A lever on a kitchen machine's base lifts the middle of a suction pad. This part carries the lever's turn across the base and makes the lift.

Stations in mm from the base's middle, on the lever's axis:
- Far bearing: a block with a 3.2 mm bore, -87.5 to -82.5.
- The pad's two ears, 1.5 mm thick, with outer faces at ±72. Each has a slot 6.2 mm high and 9.4 mm wide.
- Lever: its 10.5 mm hub turns in the base from 88.8 to 104, and the lever ends at 113. Its 4.5 mm bore may lie off the hub's axis, as this part needs.
- A DIN 6799 clip, size 5, against the bearing's inner end at 88 keeps the part in.
- Half a turn lifts the ears 2.5 mm or more against 350 N.
- It is pushed in from the lever's side, blind, through both ears. Damp, floury surroundings.
- 50,000 a year.

A straight bar that lies off the lever's axis lifts both ears equally and needs no cranked shape. I turn it from 7 mm free-cutting steel and nickel it. The bar itself is 6 mm, to suit the slots' height. The offset is 1.65 mm, so half a turn lifts 3.3 mm before play and flex.

Only the far pin returns to the lever's axis, turned off centre. At 3.1 mm it suits the block's bore. It reaches 1.65 + 1.55 = 3.2 mm from the bar's own axis, 0.2 mm past the bar's side, so the 7 mm stock stays on at that end until the pin is turned. Behind it a cone, 3.1 mm long, leads the bar through the ears' slots. The part goes in with the lever halfway through its turn, so that the offset lies along the slots' width.

At the lever's end a 4.53 mm seat presses into the 4.5 mm bore. A 5 mm groove, 0.75 mm wide, takes the clip just inside the bearing.

The pin's root carries about 186 N × 2.55 mm, or 160 MPa. The bar bends most at the ear near the lever: 164 N × 25 mm gives about 195 MPa. There it also flexes by about 0.5 mm. The slot has 0.1 mm of play above the bar, and the bar sinks by about another 0.1 mm in the play of its bearings. With an offset of 1.4 mm, which 6 mm stock would allow, that ear would rise only 2.8 - 0.1 - 0.1 - 0.5 = 2.1 mm under full load, short of the 2.5 mm asked. With 1.65 mm it rises 3.3 - 0.1 - 0.1 - 0.5 = 2.6 mm. Springs press the pad's middle down, and it has 1 mm free below it, so the ears follow the bar to its lowest place.

The bar sweeps 6 + 3.3 = 9.3 mm of the slots' 9.4 mm width. It reaches 1.65 + 3 = 4.65 mm from the lever's axis, inside the hub's 5.25 mm radius. Without load the ears' tops clear the base's ceiling by just under 0.1 mm, so the offset can't grow further. I ask the lever's designer for a bore 1.65 mm off the hub's axis, which leaves 5.25 - 1.65 - 2.25 = 1.35 mm of wall at its thinnest.

CAD program (CadQuery, mm):

```python
"""Axle. The cone behind its far pin leads it through the pad's ears.

Z is the bar's own axis, from the base's middle toward the lever; the lever's axis lies at Y = 1.65.
"""

import cadquery as cq

TIGHT = 0.03
AXLE_THROW = 1.65
AXLE_D, AXLE_PIN, AXLE_SEAT = 6, 3.1, 4.5
STOCK_D = 7  # stays on at the far end, where the pin reaches past the bar's side
BEARING_X = 88
CRADLE_X = -82.5
BLOCK_T = 5
LEVER_X = 104
LEVER_W = 9
AXLE_X, AXLE_END, HUB_X = CRADLE_X + 0.2, LEVER_X + LEVER_W, BEARING_X + 0.8
AXLE_START, AXLE_CONE = CRADLE_X - BLOCK_T + 0.3, AXLE_D / 2 + AXLE_THROW - AXLE_PIN / 2
CLIP_GROOVE = 5
CLIP_W = 0.75
CLIP_X = BEARING_X - CLIP_W - 0.1


def turned(*outline):
    """A solid of revolution about Z from (diameter, z) points."""
    return (
        cq.Workplane("XZ")
        .polyline([(d / 2, z) for d, z in outline])
        .close()
        .revolve(360, (0, 0, 0), (0, 1, 0))
    )


seat, reach = AXLE_SEAT + TIGHT, AXLE_PIN + 2 * AXLE_CONE
bar = turned((0, AXLE_START), (STOCK_D, AXLE_START), (STOCK_D, AXLE_X + 0.5), (AXLE_D, AXLE_X + 0.5), (AXLE_D, CLIP_X), (CLIP_GROOVE, CLIP_X), (CLIP_GROOVE, CLIP_X + CLIP_W), (AXLE_D, CLIP_X + CLIP_W),
             (AXLE_D, HUB_X), (seat, HUB_X), (seat, AXLE_END - 0.4), (seat - 0.8, AXLE_END), (0, AXLE_END))
waste = turned((AXLE_PIN - 1, AXLE_START), (AXLE_PIN, AXLE_START + 0.5), (AXLE_PIN, AXLE_X), (reach + 2, AXLE_X + AXLE_CONE + 1), (reach + 2, AXLE_START))

result = bar.cut(waste.translate((0, AXLE_THROW, 0)))
```
